As the stacker's drive tyre wears, its two casters have to come up by the same amount. Technicians do this by taking packing out from between each caster's top plate and the steel seat above it. Your part is that packing. Four identical pieces at each caster make up 8 mm; thinner pieces handle the odd millimetre. We need 1,600 a year.

The caster's plate measures 104 x 84. Four M8 screws go up through it into the seat, on a pattern of 80 x 60 about the plate's centre, with the 80 along the 104 side. The caster must stay hanging on its slackened screws while a piece is removed, and there is free space on one of the 104 sides, but for the hexagon head of an M10 screw. It hangs 6.4 mm below the seat at the middle of that side, 58 from the plate's centre; the opposite side has one too. The stack carries up to 4 kN, close to a mopped floor.

Four pieces to 8 mm makes each one 2 mm, a stock sheet thickness. Galvanised DX51D needs no coating afterwards, so the laser-cut blank is the finished part.

The outline copies the 104 x 84 of the caster's plate, which makes a misplaced shim easy to see. Its corners are 6 mm where the plate's are 10, so their tips stand out by 1.7 mm. To come out past screws that stay in, it has two slots instead of four holes. Each slot is 9 wide for an M8, takes in both screws of one side, and runs out through the long edge. Slacken the four screws until plate and seat stand at least 9 mm apart, and the lowest shim draws straight out under the M10 head, which takes 6.4 + 2 = 8.4 mm. On a thinned pack that means letting the caster down; at 9 mm its M8 x 25 screws, through the 6 mm plate, still reach 10 mm into the seat.

The slots cost little bearing area: some 7,300 mm² remains, so 4 kN presses with about 0.5 MPa. The closed ends of the slots stop against the nearer pair of screws, which sets the shim square when it goes in.

CAD program (build123d, mm):

```python
"""Caster shim."""

from functools import cache
from build123d import *

SIDES = (-1, 1)
CASTER_PLATE, CASTER_HOLES = (104, 84, 6), (80, 60)
SHIMS = {"Caster shim": (2, 4), "Fine shim": (1, 2)}   # thickness and number
CLEAR = {3: 3.4, 4: 4.5, 5: 5.5, 6: 6.6, 8: 9, 10: 11, 12: 13.5}
CUT = Mode.SUBTRACT


@cache
def make_shim(name):
    """With the caster's screws slackened, it is drawn out along its two slots."""
    with BuildPart() as shim:
        with BuildSketch():
            RectangleRounded(*CASTER_PLATE[:2], 6)
            with Locations(*[(s * CASTER_HOLES[0] / 2, CASTER_HOLES[1] / 2) for s in SIDES]):
                SlotCenterToCenter(2 * CASTER_HOLES[1], CLEAR[8], rotation=90, mode=CUT)
        extrude(amount=SHIMS[name][0])
    return shim.part


result = make_shim('Caster shim')
```
